A small robot uses the same worm at its shoulder and in its gripper, driven by a 12 V gearmotor. It must hold the load when the power is off. Datum: the motor's mounting face, along the shaft.

- Shaft: 5.96 mm, ends at 32 mm. A flat 2.4 mm from the axis runs from 11 mm to the end, which has an M3 thread 8 mm deep.
- The motor's threaded nose, 14 mm across, ends at 10 mm. A 0.5 mm steel shim lies on it.
- Acetal wheel: module 1.25, 29 teeth, 12.4 mm wide, 20 degree pressure angle, its axis 25.6 mm from the shaft's. The wheel's centre is at 31.2 mm at the shoulder and 34 mm in the gripper, where a second such wheel stands opposite, across the worm.
- Reduction 29:1.
- Torque up to 0.6 N m; thrust up to 240 N, both ways.
- In the gripper, worm and end fixings must finish short of a fixed block at 60 mm, and of an M4 brass screw in it. The screw's tip, on the shaft's line at 46.05 mm, is set against the head of the worm's end bolt and takes outward thrust.
- Greased, indoors; 100 a year.

To hold a load, the worm must not be driven by its wheel, so it has a single start. On the 15 mm pitch diameter that the centres leave, its lead angle is 4.8 degrees. Nylon turned from rod runs quietly on acetal and needs no mould.

The thread runs from 12 to 33 mm along the worm. Its middle, 33 mm from the motor's face, lies between the two wheel positions, so one part serves both. The root of 11.9 mm leaves 2.9 mm of nylon round the bore.

A 20 mm hub at the motor's end gives an M3 set screw 7 mm of wall to thread into, and the screw bears on the shaft's flat. The hub is only 6.5 mm long and a thinner neck follows, so it clears the wheel's teeth by 1.7 mm.

The bore stops at the shaft's end, 21.5 mm deep. A 3.2 mm hole continues through the floor for a bolt into the shaft. The bolt's head takes outward thrust: in the gripper it passes this to the block's screw, at the shoulder to the shaft. The hub's face passes inward thrust to the shim.

The model, in build123d:

```python
"""Worm. z = 0 is the hub's face, 10.5 mm (WORM_AT) from the motor's mounting face; z runs outward along the shaft."""

from math import pi, radians, tan
from build123d import *

BORE = 6  # for the motor's 5.96 mm shaft
M3 = 3
M3_CLOSE = 3.2
LEAD_IN = 0.4
SHAFT_L = 32
MODULE = 1.25
PRESSURE = 20
WORM_D = 15  # single start, right hand
WORM_LEAD = pi * MODULE
WORM_AT, WORM_HUB_D, WORM_HUB_L, WORM_NECK, WORM_L = 10.5, 20, 6.5, 5.5, 33
WORM_TIP_D, WORM_ROOT_D = WORM_D + 2 * MODULE, WORM_D - 2.5 * MODULE
WORM_GROOVE = WORM_LEAD / 2 - 2.5 * MODULE * tan(radians(PRESSURE)) + 0.1  # width at the root
WORM_NECK_D = WORM_ROOT_D - 0.2
WORM_PHASE = 10.5
WORM_CHAMFER = 2
GRUB_Z = 3.3
WORM_SEAT = SHAFT_L - WORM_AT  # an end screw clamps the bore's floor to the shaft
ON_FLOOR = (Align.CENTER, Align.CENTER, Align.MIN)


def end_edges(part):
    """The round edges on a turned piece's two end faces."""
    rounds = part.edges().filter_by(GeomType.CIRCLE).group_by(Axis.Z)
    return rounds[0] + rounds[-1]


root, tip = WORM_ROOT_D / 2, WORM_TIP_D / 2
flare = (tip + 0.2 - root) * tan(radians(PRESSURE))
with BuildPart() as groove:
    with BuildSketch(Plane.XZ):
        Polygon((root, -WORM_GROOVE / 2), (tip + 0.2, -WORM_GROOVE / 2 - flare), (tip + 0.2, WORM_GROOVE / 2 + flare), (root, WORM_GROOVE / 2), align=None)
    sweep(path=Edge.make_helix(WORM_LEAD, WORM_LEAD, root), is_frenet=True)
start = WORM_HUB_L + WORM_NECK
with BuildPart() as worm:
    with Locations((0, 0, start)):
        Cylinder(tip, WORM_L - start, align=ON_FLOOR)
    chamfer(end_edges(worm), WORM_CHAMFER)
    for turn in range(-1, 7):
        with Locations((0, 0, WORM_PHASE + turn * WORM_LEAD)):
            add(groove.part, mode=Mode.SUBTRACT)
    Cylinder(WORM_NECK_D / 2, start, align=ON_FLOOR)
    Cylinder(WORM_HUB_D / 2, WORM_HUB_L, align=ON_FLOOR)
    with Locations(Plane.XY.reverse()):
        CounterBoreHole(M3_CLOSE / 2, BORE / 2, WORM_SEAT)
    chamfer(worm.edges().filter_by(GeomType.CIRCLE).group_by(Axis.Z)[0], LEAD_IN)
    with BuildSketch(Plane.YZ):
        with Locations((0, GRUB_Z)):
            Circle(M3 / 2)
    extrude(amount=WORM_HUB_D, mode=Mode.SUBTRACT)

result = worm.part
```
